We need the front cross member for the base frame of a bench-top wafer scriber. It also stands on the two front feet.

Datum is the middle of its underside.
- Side members: inner faces 340 mm apart. One M6 bolt comes through each, 15 mm above the underside, and reaches 15 mm past that face.
- Feet: M6 studs at x ±144, reaching 8.5 mm above the underside.
- Hose tee on top at x −80 (M3), and two hose clips on the back at x −105 and −40, 15 mm up (M4). The fitter should be able to slide these.
- Switches and valves hang above it, down to 37 mm over the underside. The front panel's inner face is 22 mm in front of the datum.

Allow 150 N on either foot: half of 196 N of machine and two leaning hands of 50 N.

Clean, dry room. 40 a year, with no money for tooling.

A plain beam with many small things fixed to it, 40 times a year, suits a stock slotted extrusion: 30 × 30 mm, 6063-T6, sawn to 340 mm and anodised.

- **Height:** 30 mm leaves 7 mm under the switches. The next section, 60 mm high, would run into them.
- **Slots:** each side has a slot 6.2 mm wide. Nuts in them take the feet, the tee and the clips, so nothing is drilled along the length and the clips can slide.
- **Ends:** the central core is Ø5, which is the tapping size for M6. The ends only need a tap, 18 mm deep for the 15 mm of bolt.
- **Strength:** a foot stands 170 − 144 = 26 mm inside the side member, so the bending is 150 × 26 = 3,900 N·mm. The 1.5 mm outer walls alone, 36 mm² each and 28.5 mm apart, carry that at 3,900 / 28.5 / 36 = 4 MPa.

The model, in build123d:

```python
"""Front profile. The origin is at mid-length on the core's axis, 15 mm above the datum."""

from build123d import *

CELL, CORE_D = 30, 5  # 30 series profile
SLOT_W, SLOT_LIP, SLOT_DEPTH = 6.2, 3, 9.7  # slot 6
SIDE_X = 185
CROSS_L = 2 * SIDE_X - CELL
X = Vector(1, 0, 0)
Z = Vector(0, 0, 1)
CUT = Mode.SUBTRACT
STANDING = (Align.CENTER, Align.CENTER, Align.MIN)


def at(point, way=Z, along=None):
    """The place at point whose z axis is way."""
    return Location(Plane(origin=point, x_dir=along, z_dir=way))


def rod(d, length, way, *starts, mode=Mode.ADD):
    with Locations(*(at(start, way) for start in starts)):
        Cylinder(d / 2, length, align=STANDING, mode=mode)


def drill(d, depth, way, *mouths):
    rod(d, depth, way, *mouths, mode=CUT)


def mirrored(half):
    """The whole outline, from its right half."""
    return [*half, *((-u, *rest) for u, *rest in reversed(half))]


def slotted_section(plane, columns, rows):
    """The section of a 30 series aluminium profile."""
    slot = mirrored([(4.1, -SLOT_DEPTH), (8.3, -5.5), (8.3, -1.8), (5.5, -1.8), (5.5, -SLOT_LIP), (SLOT_W / 2, -SLOT_LIP), (SLOT_W / 2, 0)])
    with BuildSketch(plane, mode=Mode.PRIVATE) as section:
        RectangleRounded(columns * CELL, rows * CELL, 2)
        with GridLocations(CELL, CELL, columns, rows):
            Circle(CORE_D / 2, mode=CUT)
        with GridLocations(columns * CELL - 6.7, rows * CELL - 6.7, 2, 2):
            RectangleRounded(3.7, 3.7, 0.8, mode=CUT)
        for turn, across, deep in ((0, columns, rows), (90, rows, columns), (180, columns, rows), (270, rows, columns)):
            with Locations(*(Rot(0, 0, turn) * Pos((k - (across - 1) / 2) * CELL, deep * CELL / 2) for k in range(across))):
                Polygon(*slot, align=None, mode=CUT)
            if deep == 2 and turn < 180:  # the hollow between two cells
                end = across * CELL / 2 - 1.7
                with Locations(Rot(0, 0, turn)):
                    Polygon(*mirrored([(end - 9.2, -9.7), (end - 4.6, -5.1), (end, -5.1), (end, 5.1), (end - 4.6, 5.1), (end - 9.2, 9.7)]), align=None, mode=CUT)
    return section.sketch


with BuildPart() as profile:
    extrude(slotted_section(Plane.YZ, 1, 1), amount=CROSS_L / 2, both=True)
    drill(6, 18, X, (-CROSS_L / 2, 0, 0), (CROSS_L / 2 - 18, 0, 0))

result = profile.part
```
